A circular cable chain lies in the base drum of a robot arm and needs a smooth, dry surface to roll on. Measured from the drum's axis, the chain covers radii 101 to 143 mm, and its underside must run 5 mm above the cast floor. That floor lies between a pedestal of radius 79 and a wall of radius 149.5, both with 8 mm corner radii.

Counting angles from the rear, anticlockwise seen from above, the chain starts at a clamp at 45°, whose milled seat is 42 mm across and centred at radius 122. Its U stands at 142° and rolls 82.5° either way, overrun into the stops included; its middle line reaches 28° ahead of the lower run. 600 are needed a year.

The chain needs a flat ring segment 5 mm thick, so I cut it by laser from 5 mm acetal sheet. Acetal slides well without grease, and the sheet's own faces are the running surface; nothing needs milling.

The radii come from the casting's corners. The pedestal's fillet ends at 87 mm and the wall's at about 141.4, so the track runs from 88 to 141 and lies flat. The chain overhangs it by 2 mm outside, which does no harm.

It starts at 56°, just past the clamp's seat, which ends at 55°. The U's middle line reaches 142 + 82.5 + 28 = 253° at most, so the track ends at 256°.

Three M5 screws hold it, at radius 95. Their 8.5 mm heads reach out to 99.3, inside the chain's inner edge at 101, so they can stand on the surface without counterbores.

The part in CadQuery (millimetres):

```python
"""Chain track. The drum's axis is z, the floor is z = 0, and the rear, from which the track's angles count, is -x."""

import math
import cadquery as cq

CLEARANCE = {3: 3.4, 4: 4.5, 5: 5.5, 6: 6.6, 8: 9, 10: 11}
TRACK_R, TRACK_ANGLES, TRACK_THICKNESS, TRACK_SCREW_R = (88, 141), (56, 256), 5, 95


def polar(r, degrees):
    return r * math.cos(math.radians(degrees)), r * math.sin(math.radians(degrees))


TRACK_SCREWS = [polar(TRACK_SCREW_R, 180 + angle) for angle in (TRACK_ANGLES[0] + 10, sum(TRACK_ANGLES) / 2, TRACK_ANGLES[1] - 10)]

start, middle, end = (180 + angle for angle in (TRACK_ANGLES[0], sum(TRACK_ANGLES) / 2, TRACK_ANGLES[1]))

result = (
    cq.Workplane("XY")
    .moveTo(*polar(TRACK_R[1], start))
    .threePointArc(polar(TRACK_R[1], middle), polar(TRACK_R[1], end))
    .lineTo(*polar(TRACK_R[0], end))
    .threePointArc(polar(TRACK_R[0], middle), polar(TRACK_R[0], start))
    .close()
    .pushPoints(TRACK_SCREWS)
    .circle(CLEARANCE[5] / 2)
    .extrude(TRACK_THICKNESS)
)
```
